An electrician tests a circuit breaker's trip by turning this part with a screwdriver from the front. It turns a lever inside the case.

- Datum: the floor of a round recess in the case front, 10.4 across and 1.6 deep.
- From that floor a 6.75 hole runs 4.6 through to the inside. The part turns in it.
- The lever lies directly behind the hole. It is 3 thick and has a 4.3 square hole with 0.4 corner radii. It must turn with the part and stay on it for good.
- The turn is 16° between stops on the lever. Allow 0.3 N m from the screwdriver against a stop.
- The closed door is 1.8 in front of the case face.
- Arc gas can reach the inside; it must find no straight way out past the part.
- It must insulate at 480 V, in 40 °C air.
- We need 60,000 a year, assembled by hand.

One moulding has to be knob, bearing and drive, and also insulate, so it is injection moulded in flame-retardant polycarbonate. This can also be heat-staked, which holds the lever without a screw.

- **Head 9.6 x 2:** it stands 0.4 proud of the case and 1.4 short of the door. It overlaps the hole by 1.4 all round, so gas has to turn two corners.
- **Slot 4.2 x 1, 1.5 deep,** for the screwdriver.
- **Journal 6.5 x 4.8:** 0.2 longer than the hole, so staking the lever against its shoulder cannot clamp the case.
- **Square stem 4.2:** it drives the lever. At 0.3 N m the shear would be 300 / (0.208 x 4.2³) = 19.5 MPa in a solid stem; with the core hole it is about 20 MPa.
- **Tip:** moulded 4.1 across, then flattened to 6.4 x 1, wider than the square hole's corners.
- **Core hole 2 across from behind:** it thins the journal's wall to about 2.2, near the head's thickness, and stops 1.5 short of the slot.

The model, in build123d:

```python
"""Test button."""

from math import radians, tan
from build123d import *

CUT = Mode.SUBTRACT
DRAFT = 0.6
BUTTON_D = 9.6
BUTTON_H = 2
BUTTON_SLOT_L = 4.2
BUTTON_SLOT_W = 1
JOURNAL_D, JOURNAL_L, STEM, STEM_CORE, LEVER_T, STAKE_D, STAKE_H = 6.5, 4.8, 4.2, 2, 3, 6.4, 1


def block(width, ys, zs, xs=(0,), corner=0, mode=Mode.ADD, draft=DRAFT):
    """Pads or pockets that narrow from the first level of zs to the second."""
    with BuildSketch(Plane.XY.offset(zs[0])) as plan:
        with Locations([(x, sum(ys) / 2) for x in xs]):
            Rectangle(width, ys[1] - ys[0])
        if corner:
            fillet(plan.vertices(), corner)
    faces = [face if zs[1] > zs[0] else -face for face in plan.sketch.faces()]
    extrude(faces, abs(zs[1] - zs[0]), taper=draft, mode=mode)


def cored(d, places, zs, mode=CUT, draft=DRAFT):
    """Round holes or bosses that narrow from the first level of zs to the second."""
    height = abs(zs[1] - zs[0])
    with Locations([(x, y, sum(zs) / 2) for x, y in places]):
        if draft:
            Cone(d / 2, d / 2 - height * tan(radians(draft)), height, rotation=(180 * (zs[1] < zs[0]), 0, 0), mode=mode)
        else:
            Cylinder(d / 2, height, mode=mode)


def rod(d, z0, z1, at=(0, 0), mode=Mode.ADD):
    cored(d, [at], (z0, z1), mode, 0)


staked = True

with BuildPart() as button:
    rod(BUTTON_D, 0, BUTTON_H)
    fillet(button.edges().sort_by(Axis.Z)[-1], 0.3)
    block(BUTTON_SLOT_L, (-BUTTON_SLOT_W / 2, BUTTON_SLOT_W / 2), (BUTTON_H, BUTTON_H / 4), mode=CUT)
    cored(JOURNAL_D, [(0, 0)], (0, -JOURNAL_L), Mode.ADD)
    end = -JOURNAL_L - LEVER_T
    block(STEM, (-STEM / 2, STEM / 2), (-JOURNAL_L, end), corner=0.4, draft=0)
    tip_d = STAKE_D if staked else STEM - 0.1
    tip = end - STAKE_H * (STAKE_D**2 - STEM_CORE**2) / (tip_d**2 - STEM_CORE**2)
    cored(tip_d, [(0, 0)], (end, tip), Mode.ADD)
    cored(STEM_CORE, [(0, 0)], (tip, -1))

result = button.part
```
